This is the rear deck of a robot car. It should look like a racing car's wing and carry the motor driver and the power switch. Positions are in mm from the centreline above the front caster, y rearward.

- Pillars below, M3: (±18.5, 117.5) and (0, 169.5).
- Driver board on top, 43 square, centred at (0, 136), holes 37 apart both ways; the front pair shares the front pillars.
- Two upright fins, 3 thick, y 160 to 184, at x ±52.5: each has an M3 screw at y 172 and two tabs 4 long, 6.5 either side of it.
- Toggle switch at (-41, 164): M6 bush with its keyway to the rear.
- Keep clear ahead of y 110, where the controller is plugged in.
- Room: x ±75, y up to 210.
- The car, 4.7 N, may be lifted by one fin, pulled in any direction 30 above the wing.
- Yearly need: 1,000.

A wing that only has to locate a board, a switch and two fins can be flat. I cut it by laser from 3 mm black acrylic, which also gives the glossy look without painting.

The front is a 47 mm wide neck, 2 mm on each side beyond the 43 mm driver board. It starts at y 113.5, clear of the controller's plugs. From y 138.5 the leading edge sweeps back to tips at x ±57.5, which leaves 3.25 mm of sheet outside the fins' slots. The trailing edge is one arc.

With the car hanging from a fin, 4.7 N acts 29 mm outside the neck. The wing is 38 mm deep there, so the stress is 4.7 x 29 / 57 = 2.4 MPa. A sideways pull at the fin's top is worse: 4.7 x 30 = 141 N·mm on the 14 mm of sheet left between slots and screw hole, about 7 MPa.

The fins' slots are 3.5 x 4.3 mm, to take the sheet's thickness tolerance. The switch hole is 6.2 mm with a small key in its rear edge, so the bush can't turn when its nut is tightened.

The model, in OpenSCAD:

```openscad
// Wing deck.

$fn = 96;

SHEET = 3;
M3_CUT = 3.4;
// along a tab, and across the sheet's thickness
TAB_PLAY = 0.3;
SHEET_PLAY = 0.5;
TAIL_PILLAR = [0, 169.5];
WING_FRONT = 113.5;
WING_NECK = 23.5;
WING_ROOT = 138.5;
WING_HALF = 57.5;
WING_TIP = [161.5, 186];
WING_BACK = 174.5;
FIN_X = 52.5;
FIN_Y = 160;
FIN_L = 24;
FIN_TAB = 4;
FIN_TAB_AT = 6.5;
DRIVER_Y = 136;
DRIVER_HOLES = 37;
SWITCH_AT = [-41, 164];
SWITCH_HOLE = 6.2;
SWITCH_KEY = [0.35, 0.8];
SIDES = [1, -1];
DRIVER_SCREWS = [for (way = [-1, 1], side = SIDES)
    [side * DRIVER_HOLES / 2, DRIVER_Y + way * DRIVER_HOLES / 2]];
FIN_SCREWS = [for (side = SIDES) [side * FIN_X, FIN_Y + FIN_L / 2]];

// radius of the hollow back edge, from its chord and depth
BACK_DEPTH = WING_TIP[1] - WING_BACK;
BACK_R = (pow(WING_HALF, 2) + pow(BACK_DEPTH, 2)) / (2 * BACK_DEPTH);
// where the two leading edges would meet, inside the neck
WING_NOSE = WING_ROOT - WING_NECK * (WING_TIP[0] - WING_ROOT) / (WING_HALF - WING_NECK);

module neck() {
    offset(r = 3) offset(delta = -3)
        translate([-WING_NECK, WING_FRONT])
            square([2 * WING_NECK, WING_TIP[0] - WING_FRONT]);
}

module blades() {
    offset(r = 1) offset(delta = -1)
        difference() {
            polygon([
                [-WING_HALF, WING_TIP[1] + 1],
                [-WING_HALF, WING_TIP[0]],
                [0, WING_NOSE],
                [WING_HALF, WING_TIP[0]],
                [WING_HALF, WING_TIP[1] + 1]
            ]);
            translate([0, WING_BACK + BACK_R])
                circle(r = BACK_R, $fn = 720);
        }
}

module outline() {
    // fillets the corners between neck and blades
    offset(r = -6) offset(delta = 6) {
        neck();
        blades();
    }
}

module switch_hole() {
    difference() {
        circle(d = SWITCH_HOLE);
        // keys the switch's bush
        translate([-SWITCH_KEY[1] / 2, SWITCH_HOLE / 2 - SWITCH_KEY[0]])
            square([SWITCH_KEY[1], SHEET]);
    }
}

linear_extrude(height = SHEET)
    difference() {
        outline();
        for (at = concat(DRIVER_SCREWS, FIN_SCREWS, [TAIL_PILLAR]))
            translate(at) circle(d = M3_CUT);
        for (at = FIN_SCREWS, way = [-1, 1])
            translate(at + [0, way * FIN_TAB_AT])
                square([SHEET + SHEET_PLAY, FIN_TAB + TAB_PLAY], center = true);
        translate(SWITCH_AT) switch_hole();
    }
```
